- Holds the cable plug at the tail of a small tethered walker, and takes the tether's tug.
- Datum: the axis of the M5 tail rod, at the part's front face. Forward and up are positive.
- Two nuts clamp the part on the rod.
- The plug's seat is 26 mm up, with its centre 19 mm forward. The plug is 38 mm wide and 8 mm deep. Its back, 25 × 7 mm, hangs 4 mm below the seat with 35 leads already fitted.
- Two M2 screws hold the plug from below, 32 mm apart across the walker.
- The tether, a 6 mm bundle, comes from above and must be tied at least 20 mm over the seat, close behind the plug.
- Loads: 0.2 N at rest; 50 N downward on the plug when the tether is connected.
- Two a year.

Stem, seat and tether post can all come from one sheet, and two a year suit laser cutting and two bends. 5052-H32 bends well at a 2 mm inner radius.

The 50 N push sets the thickness. It acts 20 mm from the middle of the stem, which is 12 mm wide. In 2 mm sheet that gives 1,000 / 8 = 125 MPa, against a yield of about 190. In 1.5 mm sheet it would be 222 MPa.

The plug comes with its leads on, so it cannot be threaded through a closed window. The seat is a fork, open forward, with 0.3 mm of play on each side of the plug's back.

The post is bent up out of the fork's own cut-out, 1 mm behind the plug. It rises 30 mm, and two notches narrow it from 6 to 4 mm at 26 mm over the seat, so that a cable tie cannot slide off.

The model, in OpenSCAD:

```openscad
// Plug bracket. Two nuts clamp its stem on the tail rod. Its fork reaches forward under the plug, and the tether is tied to its post.
//
// The origin is the brief's datum, but x runs rearward, so forward is -x; z is up. Only PLUG_X, BRACKET_X and POST_X are counted from the
// walker's middle, also rearward.

$fn = 96;
eps = 0.01;

M2_HOLE = 2.2;
M5_HOLE = 5.3;
PLUG_X = 94;
PLUG_L = 38;
PLUG_W = 8;
PLUG_BACK_L = 25;
PLUG_BACK_W = 7;
PLUG_SCREW_Y = 16;
BRACKET_X = 113;
BRACKET_W = 12;
BRACKET_T = 2;
BRACKET_H = 24;
BRACKET_R = 2;
FORK_PLAY = 0.3;
FORK_R = 1;
FORK_RELIEF = 2.5;
POST_W = 6;
POST_H = 30;
POST_GAP = 1;
POST_NECK = 4;
NOTCH_W = 3;
POST_TIE_DOWN = 4;
FORK_TOP = BRACKET_H + BRACKET_T;
POST_X = PLUG_X + PLUG_W / 2 + POST_GAP + BRACKET_T / 2;  // its middle
POST_TIE_Z = FORK_TOP + POST_H - POST_TIE_DOWN;
FORK_X = PLUG_X - BRACKET_X;
POST_ROOT = POST_X - BRACKET_X + BRACKET_T / 2 + BRACKET_R;
RELIEF_X = POST_ROOT + BRACKET_T;
RELIEF_Y = POST_W / 2 + FORK_RELIEF;
FORK_SPARE = 2 * FORK_R;  // extra length at both bends, cut off square after rounding
FORK_HALF = [
    [-BRACKET_R + FORK_SPARE, BRACKET_W / 2],
    [-BRACKET_R - BRACKET_T / 2, BRACKET_W / 2],
    [POST_ROOT, PLUG_L / 2],
    [FORK_X - PLUG_W / 2, PLUG_L / 2],
    [FORK_X - PLUG_W / 2, PLUG_BACK_L / 2 + FORK_PLAY],
    [FORK_X + PLUG_BACK_W / 2 + FORK_PLAY, PLUG_BACK_L / 2 + FORK_PLAY],
    [FORK_X + PLUG_BACK_W / 2 + FORK_PLAY, RELIEF_Y],
    [RELIEF_X, RELIEF_Y],
    [RELIEF_X, POST_W / 2],
    [POST_ROOT - FORK_SPARE, POST_W / 2]
];

bend_z = BRACKET_H - BRACKET_R;
post_z = FORK_TOP + BRACKET_R;
post_x = POST_X - BRACKET_X;

module stem() {
    rotate([90, 0, 90])
        linear_extrude(BRACKET_T)
            difference() {
                union() {
                    translate([-BRACKET_W / 2, 0])
                        square([BRACKET_W, bend_z]);
                    circle(d = BRACKET_W);
                }
                circle(d = M5_HOLE);
            }
}

// A quarter turn from +x to +z about the y axis, with short tabs into the plates it joins
module bend(width) {
    rotate([90, 0, 0])
        linear_extrude(width, center = true) {
            difference() {
                intersection() {
                    circle(BRACKET_R + BRACKET_T);
                    square(BRACKET_R + BRACKET_T);
                }
                circle(BRACKET_R);
            }
            translate([BRACKET_R, -eps])
                square([BRACKET_T, eps]);
            translate([-eps, BRACKET_R])
                square([eps, BRACKET_T]);
        }
}

module fork() {
    other_half = [for (i = [len(FORK_HALF) - 1 : -1 : 0]) [FORK_HALF[i][0], -FORK_HALF[i][1]]];
    translate([0, 0, BRACKET_H])
        linear_extrude(BRACKET_T)
            difference() {
                offset(r = FORK_R) offset(delta = -FORK_R)
                    offset(r = -FORK_R) offset(delta = FORK_R)
                        polygon(concat(FORK_HALF, other_half));
                translate([-BRACKET_R, -BRACKET_W / 2 - eps])
                    square([FORK_SPARE + eps, BRACKET_W + 2 * eps]);
                translate([POST_ROOT - FORK_SPARE - eps, -POST_W / 2 - eps])
                    square([FORK_SPARE + eps, POST_W + 2 * eps]);
                for (side = [1, -1])
                    translate([FORK_X, side * PLUG_SCREW_Y])
                        circle(d = M2_HOLE);
            }
}

module post() {
    translate([post_x, 0, 0])
        rotate([90, 0, 90])
            linear_extrude(BRACKET_T, center = true)
                difference() {
                    hull() {
                        translate([-POST_W / 2, post_z])
                            square([POST_W, FORK_R]);
                        for (side = [1, -1])
                            translate([side * (POST_W / 2 - FORK_R), FORK_TOP + POST_H - FORK_R])
                                circle(FORK_R);
                    }
                    for (side = [1, -1])
                        translate([side * POST_W / 2, POST_TIE_Z])
                            square([POST_W - POST_NECK, NOTCH_W], center = true);
                }
}

union() {
    stem();
    translate([-BRACKET_R, 0, bend_z])
        bend(BRACKET_W);
    fork();
    translate([POST_ROOT, 0, post_z])
        rotate([0, 180, 0])
            bend(POST_W);
    post();
}
```
